Design the metal core of a driven wheel for a pallet truck.

- Tread: polyurethane, cast onto the core, 80 mm outside diameter and 50 mm wide. It needs at least 6 mm of thickness.
- Axle: 20 mm, with a parallel key 6 x 6 x 32.
- Along the axle, from the face of its fixed collar (26 mm diameter): the next part is a ball bearing at 51 mm, whose inner ring is 28.6 mm outside. The core must fill this length and not touch the bearing's outer ring or seal.
- Side plates stand 2 mm before the collar's face and 51 mm beyond it. They do not turn.
- Loads: 2.6 kN radial, 2.1 kN sideways when the truck turns on the spot, 40 N m peak torque.
- A worn wheel must slide off the axle once the bearing is drawn.
- 800 a year.

The tread's bond decides the rim. At 66 mm diameter it leaves 7 mm of polyurethane. The rim is knurled, phosphated and primed, and two grooves, 4 wide and 2 deep, lock the tread sideways. Over 10,400 mm² of rim, 2.1 kN of side force is only 0.2 MPa, so the grooves are a second hold if the bond starts to peel.

The rim is 50 mm wide. A 26 mm collar stands out one more millimetre and bears on the bearing's inner ring alone. It also keeps the rim off the side plate.

The bore is 20.03 mm, so the hub slides on the axle, and a broached 6 mm keyway runs its full length. At 40 N m the key pushes with about 3.6 kN on 65 mm², or 55 MPa, which C45 takes. The hub is turned from bar, with the bore reamed.

The keyway is open through the collar. Its roof lies 12.8 mm from the axis and its corners 13.15 mm, while the collar ends at 13 mm, so the broach alone would break out there and leave a sliver at most 0.2 mm thick that can snap off beside the bearing. The slot is therefore milled open through the collar's edge, 6 mm wide over the collar's 1 mm of height. The rest of the collar bears on the inner ring.

CAD program (FreeCAD, mm):

```python
"""Wheel hub."""

import FreeCAD as App
import Part
from FreeCAD import Vector

Z = Vector(0, 0, 1)
WHEEL_W = 50
HUB_D = 66
AXLE_D = 20
COLLAR_D = 26
HUB_BORE, HUB_GROOVE, HUB_GROOVES = AXLE_D + 0.03, (HUB_D - 4, 4), (12, 34)


def hole(point, way, d, depth, lead):
    cylinder = Part.makeCylinder(d / 2, depth, point, way)
    cone = Part.makeCone(d / 2 + lead, d / 2, lead, point, way)
    return cylinder.fuse(cone)


def tube(outside, bore, length):
    return Part.makeCylinder(outside / 2, length).cut(Part.makeCylinder(bore / 2, length))


def keyway_top(d, width):
    return d / 2 + width / 2 - 0.2


def keyway(d, width, length):
    """DIN 6885 way through a hub along z."""
    return Part.makeBox(keyway_top(d, width), width, length, Vector(0, -width / 2, 0))


def hub_rim():
    """The tread is bonded to the knurled and primed rim, and keyed by two grooves."""
    rim = Part.makeCylinder(HUB_D / 2, WHEEL_W)
    for z in HUB_GROOVES:
        rim = rim.cut(tube(HUB_D + 2, *HUB_GROOVE).translated(Vector(0, 0, z)))
    return rim


hub = hub_rim()
hub = hub.fuse(Part.makeCylinder(COLLAR_D / 2, WHEEL_W + 1)).removeSplitter()  # bears on the inner ring only
hub = hub.cut(hole(Vector(0, 0, WHEEL_W + 1), -Z, HUB_BORE, WHEEL_W + 1, lead=0.5))
hub = hub.cut(hole(Vector(0, 0, 0), Z, HUB_BORE, 1, lead=0.5))
hub = hub.cut(keyway(AXLE_D, 6, WHEEL_W + 1))
# opens the keyway through the collar, which would leave a sliver over it
hub = hub.cut(Part.makeBox(COLLAR_D / 2 + 1, 6, 1, Vector(0, -3, WHEEL_W)))

result = hub.removeSplitter()
Part.show(result)
```
